This beam reaches forward over a robot's deck and guides a 4 kg column, which stands as far forward as y -170 while the whole arm brakes sideways at 9.8 m/s² (x right, y back, z up). It stands on a carriage at z 482, whose front edge is y 102, with 5 mm dowels at x -271, y 109 and 187, and M6 threads at x -263.5, y 120, 150 and 180. Its right face, x -246, takes a 15 mm rail at z 518 with eight M3 screws every 40 mm from y -184, M6 end stops in line with it at y -217.3 and 142.3, an M4 idler screw at y -214, z 551, and M3 switch screws at y 126, z 485.5 and 504.5; the left face, x -281, takes M3 cover screws at y -205 and 60, z 498 and 546, the top two M3 clamp screws at x -263.5 ±8, y 100, and keys must pass sideways at y -160 and -140, z 494.5 and 541; 250 a year.

Bending and twist call for a closed section, so the beam is an extruded box, 35 x 80 mm with 5 mm walls and 420 mm long. Sideways it bends 39 x 272³ / (3 x 69,000 x 195,000) = 0.019 mm under the braking force, and nothing at rest.

The extrusion has stock on foot, rail seat and shoulder. These are milled square to each other, and the dowel holes are reamed in the same clamping as the rail seat, with the beam only turned a quarter about its length, because they decide how square the rail lies to the carriage's travel. The holes are 5.02 mm, so the beam slips over the dowels. A shoulder 1.5 mm high under the rail sets it straight.

The M6 foot screws sit inside the box, and 11 mm holes in the top let screws and key down to them. Four 8 mm holes through both side walls pass the key for the column's screws. The remaining threads go through the 5 mm wall, except the lower switch screw, which ends blind in the foot. The beam is anodised black with the dowel holes plugged, because the coating would narrow them by 0.01 to 0.02 mm and take up their play.

The part in build123d (millimetres):

```python
"""Arm beam."""

import math
from functools import cache
from build123d import *

SHEET = 1.5  # covers and brackets
EDGE_WIDE, EDGE_HIGH = 2.5, 1.5  # milled shoulders that rails and blocks are set against
BEAM_TOP = 456
RIBBON_Y = 212
RIBBON_X = (-146, 48)
RIBBON_CLAMP = (8, 23, 3.5)
CLAMP_PITCH = 16
TAB_CLAMP = 12
RAIL_15 = (15, 10, 40, 32, 58.8, 16, 25, 4)  # MGN15H
RAIL_12 = (12, 8, 25, 27, 45.4, 13, 20, 3.5)  # MGN12H
SWITCH_HOLES = 19
STOP_SIDE = 12
BUFFER_LONG = 8
OVERRUN = 0.3
STOP_REACH = BUFFER_LONG + OVERRUN + STOP_SIDE / 2
CHANNEL_Z = 450
LIFT = 12
CARRIAGE_Z = (BEAM_TOP + RAIL_15[5], BEAM_TOP + RAIL_15[5] + 10)
BOX_SHEET = 1
BOX_FLOOR = CARRIAGE_Z[1] + LIFT
ARM_X = (-282.5, -177)
TUBE_X, TUBE_Y, TUBE_TOP, TUBE_WALL = (-281, -246), (-226, 194), 562, 5
Y_RANGE = (-20, 190)
Y_RAIL_Z = 518
Y_RAIL_FROM = -211
Y_RAIL_LONG = 330
Y_RAIL_END = 27
Y_BELT_Z = 551
Y_IDLER_Y = -214
Y_SWITCH_AT = (126, 495)
SLIDE_X = (TUBE_X[1] + RAIL_15[5], TUBE_X[1] + RAIL_15[5] + 10)
SLIDE_Y = (-183, -62)
Y_CLAMP_Y = (-112, -82)
Y_LOOP_X, Y_LOOP_TOP, Y_LOOP_Y = sum(TUBE_X) / 2, 592, (-150, 100)  # the flat cable rolls on the beam at R14.5, with 29 in hand
COLUMN = 38
COLUMN_X = (SLIDE_X[1], SLIDE_X[1] + COLUMN)
Z_LOOP_Y = -106
Z_CLAMP_Z = (462, 539)
TOOL_AT = (-130, -165, 424)
PLATE_X = (COLUMN_X[1] + RAIL_12[5] - TOOL_AT[0], COLUMN_X[1] + RAIL_12[5] - TOOL_AT[0] + 8)
DOWEL_SLIP = 0.02
X, Y, Z = Vector(1, 0, 0), Vector(0, 1, 0), Vector(0, 0, 1)
CUT = Mode.SUBTRACT
SIDES = (-1, 1)
PITCH = {2: 0.4, 2.5: 0.45, 3: 0.5, 4: 0.7, 5: 0.8, 6: 1, 8: 1.25}
CLEARANCE = {2: 2.4, 2.5: 2.9, 2.9: 3.4, 3: 3.4, 4: 4.5, 5: 5.5, 6: 6.6}
CAP_HEAD = {2: 3.8, 2.5: 4.5, 3: 5.5, 4: 7, 5: 8.5, 6: 10}


def outline(*corners):
    """A sketch through corners (u, v); a third number rounds that corner."""
    with BuildSketch() as sketch:
        Polygon(*[c[:2] for c in corners], align=None)
        for u, v, radius in (c for c in corners if len(c) == 3 and c[2]):
            fillet(sketch.vertices().sort_by_distance((u, v, 0))[0], radius)
    return sketch.sketch


def rect(u0, u1, v0, v1, radius=0):
    (u0, u1), (v0, v1) = sorted((u0, u1)), sorted((v0, v1))
    return outline((u0, v0, radius), (u1, v0, radius), (u1, v1, radius), (u0, v1, radius))


def hexagon(flats):
    with BuildSketch() as sketch:
        RegularPolygon(flats / 2, 6, major_radius=False)
    return sketch.sketch


def prism(axis, sketch, start, end, mode=Mode.ADD):
    """Extrudes a sketch along an axis. Its u, v are y, z along "X"; x, z along "Y"; x, y along "Z"."""
    plane, way = {"X": (Plane.YZ.offset(start), X), "Y": (Plane.XZ.offset(-start), Y), "Z": (Plane.XY.offset(start), Z)}[axis]
    extrude(plane * sketch, abs(end - start), dir=way * math.copysign(1, end - start), mode=mode)


def turned(*profile, at=(0, 0), mode=Mode.ADD):
    """Revolves corners (radius, z) about an upright axis."""
    revolve(Pos(*at) * (Plane.XZ * outline(*profile)), Axis((*at, 0), Z), mode=mode)


def facing(point, way, across=None):
    """The place whose z points this way."""
    return Plane(point, x_dir=across, z_dir=way).location


def holes(d, depth, way, *mouths):
    with Locations(*[facing(p, way) for p in mouths]):
        Cylinder(d / 2, depth, align=(Align.CENTER, Align.CENTER, Align.MIN), mode=CUT)


def tapped(d, depth, way, *mouths):
    """Blind threads; the tap drill runs on for two pitches."""
    holes(d, depth, way, *mouths)
    holes(d - PITCH[d], depth + 2 * PITCH[d], way, *mouths)


def rail_holes(rail, long, end):
    return [end + k * rail[2] for k in range(int((long - end - 5) // rail[2]) + 1)]


CAP, BUTTON, SUNK, GRUB, TAPPING = "ISO4762", "ISO7380", "ISO10642", "ISO4026", "TAPPING"


@cache
def make_screw(kind, d, length):
    lead = 0.12 * d
    shank = [(0, -length), (d / 2 - lead, -length), (d / 2, lead - length)]
    head, top = {
        CAP: ([(d / 2, 0), (CAP_HEAD.get(d, 0) / 2, 0), (CAP_HEAD.get(d, 0) / 2, 0.9 * d), (0.45 * CAP_HEAD.get(d, 0), d)], d),
        BUTTON: ([(d / 2, 0), (0.95 * d, 0), (0.95 * d, 0.08 * d), (0.75 * d, 0.38 * d), (0.42 * d, 0.55 * d)], 0.55 * d),
        SUNK: ([(d / 2, -0.62 * d), (1.12 * d, 0)], 0),
        GRUB: ([(d / 2, 0)], 0),
        TAPPING: ([(d / 2, 0), (0.95 * d, 0), (0.95 * d, 0.48 * d), (0.62 * d, 0.83 * d)], 0.83 * d),
    }[kind]
    with BuildPart() as screw:
        turned(*shank, *head, (0, top))
        prism("Z", hexagon(d * {CAP: 0.8, GRUB: 0.5}.get(kind, 0.62)), top, top - 0.45 * d, CUT)
    return screw.part


class Screws:
    """A set of like screws. They point one way, bear on their seats, and pass through the grip before their thread holds."""

    def __init__(self, name, kind, d, length, way, grip, seats, frames=(Location(),)):
        self.name, self.kind, self.d, self.length, self.way, self.grip = name, kind, d, length, way, grip
        self.seats, self.frames = [Vector(p) for p in seats], frames
        self.mouths = [p + way * grip for p in self.seats]
        self.names = [f"{name}-{k + 1}" for k in range(len(seats) * len(frames))]
        self.bought = f"{kind} {'' if kind == TAPPING else 'M'}{d}x{length}"

    def clearance(self, sunk=0, only=slice(None)):
        """The holes that they pass, with a counterbore so deep."""
        seats = self.seats[only]
        holes(CLEARANCE[self.d], self.grip, self.way, *seats)
        if sunk:
            holes(CAP_HEAD.get(self.d, 5.5) + 1, sunk, -self.way, *seats)
        if self.kind == SUNK:
            with Locations(*[facing(p, self.way) for p in seats]):
                Cone(1.12 * self.d, self.d / 2, 0.62 * self.d, align=(Align.CENTER, Align.CENTER, Align.MIN), mode=CUT)

    def thread(self, through=0, only=slice(None)):
        """The holes that they hold in: tapped through a wall so thick, or blind."""
        mouths, held = self.mouths[only], self.length - self.grip
        if self.kind == TAPPING:
            holes(0.8 * self.d, through or held + 1.5, self.way, *mouths)
        elif through:
            holes(self.d, through, self.way, *mouths)
        else:
            tapped(self.d, math.ceil(2 * held + 3 * PITCH[self.d]) / 2, self.way, *mouths)

    def copies(self):
        return [frame * facing(p, -self.way) * make_screw(self.kind, self.d, self.length) for frame in self.frames for p in self.seats]

    def of(self, frame):
        return self.names[frame * len(self.seats):(frame + 1) * len(self.seats)]

    def step(self, frame=0, only=slice(None), **more):
        way = (Location((0, 0, 0), self.frames[frame].orientation) * Pos(-self.way)).position
        return {"put": self.of(frame)[only], "from": list(way), "travel": self.length + 2, **more}


ARM_DOWELS, ARM_DOWEL_D = [(-271, 109), (-271, 187)], 5  # they set Y square to X, within 0.16 over its travel
TUBE_MID = sum(TUBE_X) / 2
Y_STOPS = [facing((TUBE_X[1], y + q + s * STOP_REACH, Y_RAIL_Z), X, Y) for y, q, s in zip(SLIDE_Y, Y_RANGE, SIDES)]
TUBE_SCREWS = Screws("Arm beam screw", CAP, 6, 14, -Z, TUBE_WALL, [(TUBE_MID, y, CARRIAGE_Z[1] + TUBE_WALL) for y in (120, 150, 180)])
Y_RAIL_SCREWS = Screws("Y rail screw", CAP, 3, 10, -X, 5.5, [(TUBE_X[1] + 5.5, Y_RAIL_FROM + u, Y_RAIL_Z) for u in rail_holes(RAIL_15, Y_RAIL_LONG, Y_RAIL_END)])
Y_IDLER_SCREW = Screws("Y idler screw, thread lock", CAP, 4, 22, -X, 17, [(TUBE_X[1] + 17, Y_IDLER_Y, Y_BELT_Z)])
Y_SWITCH_SCREWS = Screws("Y switch screw", CAP, 3, 6, -X, 2.5, [(TUBE_X[1] + 2.5, Y_SWITCH_AT[0], Y_SWITCH_AT[1] + s * SWITCH_HOLES / 2) for s in SIDES])
COVER_SCREWS = Screws("Arm cover screw", BUTTON, 3, 6, X, SHEET, [(ARM_X[0], y, z) for y in (-205, 60) for z in (498, 546)])
COLUMN_SCREWS = Screws("Column screw", CAP, 4, 10, X, 5.5, [(SLIDE_X[1] - 5.5, y, z) for y in (-160, -140) for z in (494.5, 541)])
CLAMP_PLACES = (  # the fixed and the moving end of the X, the Z and the Y loop; the cable runs along x
    Pos(RIBBON_X[1], RIBBON_Y, CHANNEL_Z + 2), Pos(RIBBON_X[0] + TAB_CLAMP, RIBBON_Y, BOX_FLOOR + BOX_SHEET),
    facing((SLIDE_X[1], Z_LOOP_Y, Z_CLAMP_Z[0]), X, Z), facing((TOOL_AT[0] + PLATE_X[0], Z_LOOP_Y, Z_CLAMP_Z[1]), -X, Z),
    facing((Y_LOOP_X, Y_LOOP_Y[1], TUBE_TOP), Z, Y), facing((Y_LOOP_X, sum(Y_CLAMP_Y) / 2, Y_LOOP_TOP), -Z, Y),
)
CLAMP_SEATS = [(0, s * CLAMP_PITCH / 2, RIBBON_CLAMP[2]) for s in SIDES]
CLAMP_MOUTHS = [[(place * Pos(*seat[:2])).position for seat in CLAMP_SEATS] for place in CLAMP_PLACES]


def arm_section():
    """An extruded box; its foot, the rail's seat and the shoulder under the rail are milled."""
    (left, right), low, w, edge = TUBE_X, CARRIAGE_Z[1], TUBE_WALL, Y_RAIL_Z - RAIL_15[0] / 2
    return rect(left, right, low, TUBE_TOP) + rect(right - 1, right + EDGE_HIGH, edge - EDGE_WIDE, edge) - rect(left + w, right - w, low + w, TUBE_TOP - w)


(left, right), low, w = TUBE_X, CARRIAGE_Z[1], TUBE_WALL
with BuildPart() as beam:
    prism("Y", arm_section(), *TUBE_Y)
    TUBE_SCREWS.clearance()
    holes(11, w, -Z, *[(p.X, p.Y, TUBE_TOP) for p in TUBE_SCREWS.seats])  # for the key
    holes(ARM_DOWEL_D + DOWEL_SLIP, w, Z, *[(*p, low) for p in ARM_DOWELS])
    holes(8, right - left, X, *[(left, p.Y, p.Z) for p in COLUMN_SCREWS.seats])  # for the key
    holes(6, w, -X, *[stop.position for stop in Y_STOPS])
    holes(3, w, -Z, *CLAMP_MOUTHS[4])
    for screws in (Y_RAIL_SCREWS, Y_IDLER_SCREW, COVER_SCREWS):
        screws.thread(w)
    Y_SWITCH_SCREWS.thread(w, only=slice(1, 2))
    Y_SWITCH_SCREWS.thread(only=slice(1))

result = beam.part
```
